A cover is needed for a robot arm's drive board, two a year. The board is 120 by 84 mm and its top lies 9.6 mm above a shelf; take its centre on the shelf as origin. The shelf has M4 threads at x = ±57, y = ±58, and other parts leave 140 mm in x. The cover carries four round sockets that need 16.4 mm holes, near headers at y = -32, x = ±13 and ±39, a supply socket at the rear that needs a 12.4 mm hole, near a header at x = 20, y = 33, and on top a stop button with a 16.4 mm hole, a nut 22 mm across corners and 34 mm of depth below the panel's top face. People strike that button hard. A USB plug enters from the -x side at y = 12, and a 4 mm air tube in an 8 mm grommet from the +x side at y = 6. The two power bridges near y = -24 need air.

The stop button sets the height. It hangs 34 mm below the lid's top face, so at 66 mm its tags still end 22 mm above the board, which leaves room for plugs and leads.

I print the box in ABS upside down on its lid, open below, so that it lifts off the wired board. The walls are 2 mm. A lid that thin would flex under a blow, so four ribs, 4 mm wide and 8 deep, cross under it and lead the force to the walls. They pass round the button with 32 mm between them, clear of its nut.

At 128 by 130 mm the box surrounds the board and the four corner posts. Wells in the posts run down to a 4 mm foot, so short screws hold it. The sockets sit 40 mm up, each in line with its header. Slots 3 mm wide in both side walls cool the bridges, and a notch 14 mm wide, open at the bottom, passes the USB plug.

CAD program (CadQuery, mm):

```python
"""Drive box. Cover over the board, open below; it carries the sockets and the stop button, and its ribs take a blow on that to the walls."""

import cadquery as cq

BOX_W, BOX_L, BOX_H, BOX_WALL, BOX_R = 128, 130, 66, 2, 6
BOX_POSTS = [(x, y) for x in (-57, 57) for y in (-58, 58)]
BOX_FOOT = 4
RIB_PITCH, RIB_W, RIB_H = 36, 4, 8  # two each way under the lid, round the stop button's nut
SOCKET_Z = 40
MOTOR_SOCKETS, ENCODER_SOCKETS = (39, -13), (13, -39)  # shoulder, tendon
INLET_X = 20
SENSOR_AT = (50, 6)
USB_Y, USB_W, USB_H = 12, 14, 27
AIR_HOLE_Z = 52
METRIC = {3: (3.4, 5.5, 3, 2.5), 4: (4.5, 7, 4, 3), 6: (6.6, 10, 6, 5)}
M4_CLEAR = METRIC[4][0]
M4_WELL = 8
FRONT_WALL = cq.Workplane("XZ", origin=(0, BOX_WALL - BOX_L / 2, SOCKET_Z)).pushPoints(
    [(x, 0) for x in (*MOTOR_SOCKETS, *ENCODER_SOCKETS)]
)
LID = cq.Workplane("XY", origin=(0, 0, BOX_H))
INLET = cq.Workplane("XZ", origin=(INLET_X, BOX_L / 2, SOCKET_Z))
AIR_HOLE = cq.Workplane("YZ", origin=(BOX_W / 2, SENSOR_AT[1], AIR_HOLE_Z))

box = (
    cq.Workplane("XY")
    .rect(BOX_W, BOX_L)
    .extrude(BOX_H)
    .edges("|Z")
    .fillet(BOX_R)
    .faces(">Z")
    .edges()
    .chamfer(0.6)
)

posts = cq.Workplane("XY").pushPoints(BOX_POSTS).rect(2 * BOX_R, 2 * BOX_R).extrude(BOX_H - BOX_WALL)
cavity = (
    cq.Workplane("XY")
    .rect(BOX_W - 2 * BOX_WALL, BOX_L - 2 * BOX_WALL)
    .extrude(BOX_H - BOX_WALL)
    .cut(posts)
)
box = box.cut(cavity)

under_lid = cq.Workplane("XY", origin=(0, 0, BOX_H - BOX_WALL))
ribs = (
    under_lid.rarray(RIB_PITCH, 1, 2, 1)
    .rect(RIB_W, BOX_L - BOX_WALL)
    .extrude(-RIB_H)
    .union(under_lid.rarray(1, RIB_PITCH, 1, 2).rect(BOX_W - BOX_WALL, RIB_W).extrude(-RIB_H))
)
box = box.union(ribs)

box = (
    box.faces(">Z")
    .workplane(origin=(0, 0, BOX_H))
    .pushPoints(BOX_POSTS)
    .cboreHole(M4_CLEAR, M4_WELL, BOX_H - BOX_FOOT)
)

for places, size in ((FRONT_WALL, 16.4), (LID, 16.4), (INLET, 12.4), (AIR_HOLE, 8)):
    box = box.cut(places.circle(size / 2).extrude(1.5 * BOX_WALL, both=True))

# for the controller's USB plug
box = box.cut(
    cq.Workplane("XY", origin=(-BOX_W / 2, USB_Y, 0)).box(
        3 * BOX_WALL, USB_W, USB_H, centered=(True, True, False)
    )
)

# vents beside the bridges
box = box.cut(
    cq.Workplane("XY", origin=(0, -24, BOX_H / 2)).rarray(BOX_W, 7, 2, 6).box(3 * BOX_WALL, 3, 40)
)

result = box
```
